Sixty of these pins a year carry the free joints of a parallelogram that moves a patient's shoulder. Each is held in an aluminium plate with a 15 mm hole, 17 mm long, behind which there is a 20 mm recess at least 3 mm deep, and the hole's edge in that recess has a 0.8 mm chamfer at 45 degrees; on the other side two taper roller bearings of 15 mm bore, with shims and seals, make a stack 26 mm long from the plate's face, to be drawn together by an M8 screw and washer. If one joint takes a leaning patient alone, it sees a tilting moment of 111 N m.

The pin is a short cantilever, and its root decides the material. At 15 mm diameter the section modulus is 331 mm³, so 111 N m gives 335 MPa. That is above the yield of soft 304 stainless. I use 420, hardened to about 48 HRC, which also suits the ground bearing seat.

The shank is 15.04 mm over 17 mm and is pressed into the plate. A 19 mm head, 2.5 mm thick, sits in the recess and stops the M8 screw from pulling the pin through. A small cone under the head eases that corner.

The bearing seat is 14.99 mm, so the inner rings slide on. It ends 25.5 mm from the plate, 0.5 mm short of the stack, so the washer clamps the bearings and not the pin. The M8 thread is 16 mm deep and leaves the root solid.

CAD program (FreeCAD, mm):

```python
"""Pivot pin."""

import FreeCAD as App
import Part
from FreeCAD import Vector

GAP = 1  # on each side of the bar that turns on the pin: to the plate, and to the washer
PRESS = 0.04
BAR_T = 24
PIVOT_BEARING = (15, 35, 11.75)
PIVOT_SHANK = 17
PIVOT_HEAD = (19, 2.5)
PIVOT_GUSSET = 0.6


def rod(d, z0, z1):
    """A cylinder from z0 to z1."""
    return Part.makeCylinder(d / 2, abs(z1 - z0), Vector(0, 0, min(z0, z1)))


def turned(points):
    """Revolves a section of (diameter, z)."""
    section = [Vector(d / 2, 0, z) for d, z in points]
    face = Part.Face(Part.makePolygon(section + section[:1]))
    return face.revolve(Vector(0, 0, 0), Vector(0, 0, 1), 360)


def make_pivot_pin():
    """Pressed in from its head's side; an M8 screw draws the cones of a bar's bearings against the shims between them."""
    d, (head, thick), end = PIVOT_BEARING[0], PIVOT_HEAD, 2 * GAP + BAR_T - 0.5
    pin = turned([
        (0, -PIVOT_SHANK - thick),
        (head - 1, -PIVOT_SHANK - thick),
        (head, 0.5 - PIVOT_SHANK - thick),
        (head, -PIVOT_SHANK),
        (d + PRESS + 2 * PIVOT_GUSSET, -PIVOT_SHANK),
        (d + PRESS, PIVOT_GUSSET - PIVOT_SHANK),
        (d + PRESS, 0),
        (d - 0.01, 0),
        (d - 0.01, end - 0.5),
        (d - 1, end),
        (0, end),
    ])
    return pin.cut(rod(8, end - 16, end))


result = make_pivot_pin()
Part.show(result)
```
